A motor lies at right angles to the gear axes of a small robot drive. This part turns the corner and drives the next stage. It spins on a fixed 2 mm steel pin; heights are along the pin, from the motor's axis, which crosses it.

- Motor pinion: nylon, 9 teeth, module 0.5, profile shift 0.4, tip radius 2.9 mm. Its teeth lie 7.05 to 10.55 mm from the pin. Ratio 3.11.
- Next gear: nylon, 36 teeth, module 0.5, profile shift −0.4, tip radius 9.38 mm, on an axis 11.25 mm away, height −1.3 to 0.9. Ratio 4.
- Housing boss below: −5.5. Gear above on the same pin: 1.35.
- The output shaft's surface is 8.5 mm from the pin's axis.
- 3,090 rpm; 0.019 N m with the motor stalled.
- Greased and enclosed.
- 60,000 needed a year.

The room is a ring. The motor pinion starts 7.05 mm from the pin and the output shaft stands at 8.5 mm, so the 28 crown teeth lie between 6.9 and 8.0 mm and the rim ends at 8.1. About 0.95 mm of tooth length meets the pinion. That is enough for 0.019 / 0.0075 = 2.5 N.

The next gear sweeps over the crown at −1.3, so the crown's teeth stop at −1.85 or lower. Each is shaped as the rack that the pinion rolls on at that radius.

The part is one acetal moulding, since both partners are nylon. A 9-tooth pinion rises from the hub to 1.25. Its profile shift of 0.4 thickens the roots of its teeth, and 0.7 mm of wall is left over the 2.1 mm bore.

The crown is hollowed to a 1.3 mm web, which keeps the walls similar and the wheel flat. Tooth force presses its back against the housing boss, so that face sets the mesh.

CAD program (build123d, mm):

```python
"""Crown wheel."""

from math import acos, cos, pi, radians, sin, tan
from build123d import *

ON_BASE = (Align.CENTER, Align.CENTER, Align.MIN)
PRESSURE_ANGLE, BACKLASH, TIP_CLEARANCE, ROOT_ROUND = 20, 0.1, 0.125, 0.3  # the root's radius in modules
STAGES = [(9, 28), (9, 36), (20, 25), (9, 28)]
MODULES = [0.5, 0.5, 0.5, 0.6]
SHIFTS = [(0.4, None), (0.4, -0.4), (0.1, -0.1), (0.4, -0.15)]  # the crown's teeth follow from its pinion's
ADDENDA = [(0.9, None), (0.9, 1.15), (1.1, 1.1), (0.9, 1)]  # long where three plays add between the two gears
PIN_X = -MODULES[1] * sum(STAGES[1]) / 2
PIN_D = 2
PIN_PLAY = 0.1
END_PLAY = 0.1  # at the faces of a gear stack; the crown is drawn on its boss, where its tooth force holds it
LEAD_IN, SMALL_LEAD_IN = 0.4, 0.2  # chamfers at the pinion's end: of its tips and of the bore
CROWN_Z, CROWN_WEB_Z, CROWN_ROOT_Z, CROWN_TIP_Z = -5.5, -4.2, -3.15, -1.85
CROWN_R, CROWN_HUB_D, CROWN_LAND, CROWN_CLEARANCE = (6.9, 8), 6, 0.15, 0.2
SECOND_Z = 1.35


def polar(r, angle):
    return r * cos(angle), r * sin(angle)


PINION, WHEEL = 0, 1


def pitch_radius(stage, gear):
    return MODULES[stage] * STAGES[stage][gear] / 2


def base_radius(stage, gear):
    return pitch_radius(stage, gear) * cos(radians(PRESSURE_ANGLE))


def tip_radius(stage, gear):
    return pitch_radius(stage, gear) + MODULES[stage] * (SHIFTS[stage][gear] + ADDENDA[stage][gear])


def root_radius(stage, gear):
    """Each root just clears the tips of the gear that it meshes with."""
    return -PIN_X - tip_radius(stage, 1 - gear) - TIP_CLEARANCE if stage else -CROWN_TIP_Z - CROWN_CLEARANCE


def half_tooth_angle(stage, gear, r):
    """Half the angle that an involute tooth spans at radius r, without backlash."""
    pressure, here = radians(PRESSURE_ANGLE), acos(min(1, base_radius(stage, gear) / r))
    return (pi / 2 + 2 * SHIFTS[stage][gear] * tan(pressure)) / STAGES[stage][gear] + tan(pressure) - pressure - tan(here) + here


def spur_outline(stage, gear):
    """Involute teeth with rounded roots, the first on +x."""
    count, root, tip, root_r = STAGES[stage][gear], root_radius(stage, gear), tip_radius(stage, gear), ROOT_ROUND * MODULES[stage]
    start = max(root + root_r, base_radius(stage, gear))
    flank = [(r, half_tooth_angle(stage, gear, r) - BACKLASH / 4 / pitch_radius(stage, gear)) for r in (start, (start + tip) / 2, tip)]
    foot, step, turn = flank[0][1], 2 * pi / count, root_r / (root + root_r)
    corner = [(root + root_r * (1 - sin(a)), foot + turn * (1 - cos(a))) for a in (0, pi / 4, pi / 2)]
    edges = []
    for k in range(count):
        at = k * step
        for side in (1, -1):
            face, round_root = [[polar(r, at + side * half) for r, half in points] for points in (flank, corner)]
            edges += [Edge.make_three_point_arc(*face), Edge.make_three_point_arc(*round_root)]
            if start > root + root_r:
                edges.append(Edge.make_line(round_root[0], face[0]))
        edges += [Edge.make_line(polar(tip, at - flank[-1][1]), polar(tip, at + flank[-1][1])),
                  Edge.make_line(polar(root, at + corner[-1][1]), polar(root, at + step - corner[-1][1]))]
    outline = Face(Wire(edges))
    return outline if outline.normal_at().Z > 0 else -outline


def teeth(stage, gear, z0, z1):
    """Adds a stage's pinion or wheel between two heights."""
    extrude(Pos(0, 0, z0) * spur_outline(stage, gear), amount=z1 - z0)


def pinion_end(stage, z, bore):
    """The end of a pinion that goes on first: the tips and the bore are chamfered."""
    tip = tip_radius(stage, PINION)
    with BuildPart() as chamfers:
        with BuildSketch(Plane.XZ):
            Polygon((tip + 0.1, z - LEAD_IN - 0.1), (tip + 0.1, z), (tip - LEAD_IN, z), align=None)
            Polygon((bore / 2 - 0.1, z - SMALL_LEAD_IN - 0.1), (bore / 2 + SMALL_LEAD_IN, z), (bore / 2 - 0.1, z), align=None)
        revolve(axis=Axis.Z)
    return chamfers.part


def crown_tooth():
    """A face-gear tooth on +x: at each radius it is the rack that the motor pinion rolls on there, lowered where it would run to a point."""
    driver, driven = STAGES[0]
    foot_z, sections = -tip_radius(0, PINION), []
    for r in (CROWN_R[0], sum(CROWN_R) / 2, CROWN_R[1]):
        rolling = r * driver / driven
        lean = tan(acos(base_radius(0, PINION) / rolling))
        half = pi * r / driven - rolling * half_tooth_angle(0, PINION, rolling) - BACKLASH / 4
        tip_z = min(CROWN_TIP_Z, (half - CROWN_LAND / 2) / lean - rolling)
        foot, tip = [half + (-z - rolling) * lean for z in (foot_z, tip_z)]
        flank = [(foot, CROWN_ROOT_Z), (foot, foot_z), (tip, tip_z)]
        sections.append(Wire.make_polygon([(r, y, z) for y, z in flank] + [(r, -y, z) for y, z in reversed(flank)]))
    return Solid.make_loft(sections, ruled=True)


top, bore = SECOND_Z - END_PLAY, PIN_D + PIN_PLAY
tooth, end = crown_tooth(), pinion_end(1, top, bore)
with BuildPart() as crown:
    with Locations((0, 0, CROWN_Z)):
        Cylinder(CROWN_R[1] + 0.1, CROWN_ROOT_Z - CROWN_Z, align=ON_BASE)
    with Locations((0, 0, CROWN_WEB_Z)):
        Cylinder(CROWN_R[0] - 0.1, -CROWN_WEB_Z, align=ON_BASE, mode=Mode.SUBTRACT)
    with PolarLocations(0, STAGES[0][WHEEL]):
        add(tooth)
    with Locations((0, 0, CROWN_WEB_Z)):
        Cylinder(CROWN_HUB_D / 2, CROWN_TIP_Z - CROWN_WEB_Z, align=ON_BASE)
    teeth(1, PINION, CROWN_TIP_Z, top)
    Hole(bore / 2)
    add(end, mode=Mode.SUBTRACT)

result = crown.part
```
